Joins a fast motor to the slow spindle of a mopping pad. Measure along its axis from the middle of the mesh.

- Wheel: acetal, 40 teeth, module 0.8, 20°, right-hand helix for a single-start worm of 5.1° lead angle. Axes cross at 90°, 20.5 mm apart; face 4 mm.
- Two ball bearings, 4 × 9 × 4 mm, centred at ±12.5 mm; inner rings 5.6 mm outside.
- Motor shaft: 2.3 mm diameter, entering from one end, its tip 2.5 mm short of the middle. The motor's nose starts at 15.9 mm.
- Housing walls 6.5 mm from the axis; the wide part of the room ends at ±8.5 mm.
- 7,200 rpm, greased. The wheel needs 0.2 N m, 0.5 N m when blocked.
- 200,000 a year.

At 7,200 rpm the thread slides at 3.4 m/s on plastic, so it must be smooth and lead heat away. Free-cutting brass does both. It is turned, threaded, bored and parted in one set-up, which keeps thread, journals and bore concentric.

The wheel's pitch radius is 16 mm, which leaves 4.5 mm for the worm: pitch diameter 9 mm, tip 10.6 mm, lead 2.51 mm. The thread is 14 mm long and stays within the wide part of the housing.

A blocked pad pushes 0.5/0.016 = 31 N along the axis. Shoulders of 5.4 mm at ±10.5 mm pass this to the inner rings without touching the seals, so the motor's own bearings see little of it. Journals of 4.006 mm press lightly into the rings.

The bore is 0.02 mm under the shaft and 14 mm deep. The shaft enters 12 mm, so it never bottoms. The first 5 mm of the bore are opened to 2.4 mm, so that the shaft passes freely through the journal; that leaves 7 mm of press fit on the shaft and a 0.8 mm wall in the journal. A bore that is narrow right to its mouth would let the pressed-in shaft swell this journal by about 0.011 mm, to 4.017 mm, which is nearly three times the intended press in the ring and can take up all the play of so small a bearing.

The model, in build123d:

```python
"""Worm."""

from math import pi, radians, tan
from build123d import *

DRAFT = 0.5
WORM_MODULE = 0.8
WORM_PITCH_D = 9
WORM_LENGTH = 14
WORM_BEARING, WORM_SHOULDER, WORM_BORE = (4, 9, 4), (5.4, 10.5), 14  # 684 bearings; the shoulder's diameter and its distance from the middle
MOP_SHAFT_D = 2.3
WORM_RELIEF = (2.4, 5)  # diameter and depth of the bore's mouth, where the shaft must not swell the journal


def lean(height, slope=DRAFT):
    return height * tan(radians(slope))


def discs(diameter, *centres):
    with BuildSketch(mode=Mode.PRIVATE) as sketch:
        with Locations(*(centres or [(0, 0)])):
            Circle(diameter / 2)
    return sketch.sketch


def poly(*corners):
    """A polygon; a third number rounds that corner."""
    points = [c[:2] for c in corners]
    area = sum(a[0] * b[1] - b[0] * a[1] for a, b in zip(points, points[1:] + points[:1]))
    with BuildSketch(mode=Mode.PRIVATE) as sketch:
        Polygon(*(points if area > 0 else points[::-1]), align=None)
        for x, y, radius in (c for c in corners if len(c) > 2 and c[2]):
            fillet(sketch.vertices().sort_by_distance((x, y, 0))[0], radius)
    return sketch.sketch


def drawn(profiles, start, end, axis="Z", slope=DRAFT):
    """Profiles extruded along an axis, narrowing by the draft. They are drawn in (y, z), (x, z) or (x, y)."""
    way = Vector(*(float(axis == name) for name in "XYZ"))
    plane = Plane(way * start, x_dir=(0, 1, 0) if axis == "X" else (1, 0, 0), z_dir=-way if axis == "Y" else way)
    way, solids = way * (1 if end > start else -1), []
    for face in (f for p in (profiles if isinstance(profiles, list) else [profiles]) for f in p.faces()):
        solid = extrude(plane * face, abs(end - start), dir=way, mode=Mode.PRIVATE).solid()
        if slope:
            walls = [f for f in solid.faces() if abs(f.normal_at().dot(way)) < 0.5]
            solid = solid.draft(walls, Plane(plane.origin, z_dir=way), slope)
        solids.append(solid)
    return solids


def pad(profiles, start, end, axis="Z", slope=DRAFT):
    add(drawn(profiles, start, end, axis, slope))


def plate(profiles, start, end, axis="Z"):
    pad(profiles, start, end, axis, 0)


def turn(*corners, at=(0, 0), mode=Mode.ADD):
    """A profile (radius, z) revolved about an upright axis."""
    revolve(Pos(*at) * (Plane.XZ * poly(*corners)).face(), Axis((*at, 0), (0, 0, 1)), mode=mode)


WORM_LEAD = pi * WORM_MODULE
WORM_ROOT_GAP = 0.55
WORM_END, WORM_JOURNAL_D = WORM_SHOULDER[1] + WORM_BEARING[2], WORM_BEARING[0] + 0.006  # m5

tip, root, half = WORM_PITCH_D / 2 + WORM_MODULE, WORM_PITCH_D / 2 - 1.25 * WORM_MODULE, WORM_LENGTH / 2
flare = WORM_ROOT_GAP / 2 + lean(tip + 0.2 - root, 20)
section = Plane.XZ * poly((root, -WORM_ROOT_GAP / 2), (tip + 0.2, -flare), (tip + 0.2, flare), (root, WORM_ROOT_GAP / 2))
groove = Solid.sweep(section.face(), Edge.make_helix(WORM_LEAD, WORM_LEAD, root), is_frenet=True)
with BuildPart() as worm:
    plate(discs(2 * tip), -half, half)
    for k in range(-4, 4):
        add(Pos(0, 0, k * WORM_LEAD) * groove, mode=Mode.SUBTRACT)
    plate(discs(WORM_SHOULDER[0]), -WORM_SHOULDER[1], WORM_SHOULDER[1])
    plate(discs(WORM_JOURNAL_D), -WORM_END, WORM_END)
    bore, floor = MOP_SHAFT_D / 2 - 0.01, WORM_END - WORM_BORE
    relief, step = WORM_RELIEF[0] / 2, WORM_END - WORM_RELIEF[1]
    turn((0, WORM_END), (relief, WORM_END), (relief, step), (bore, step), (bore, floor), (0, floor - 0.7), mode=Mode.SUBTRACT)

result = worm.part
```
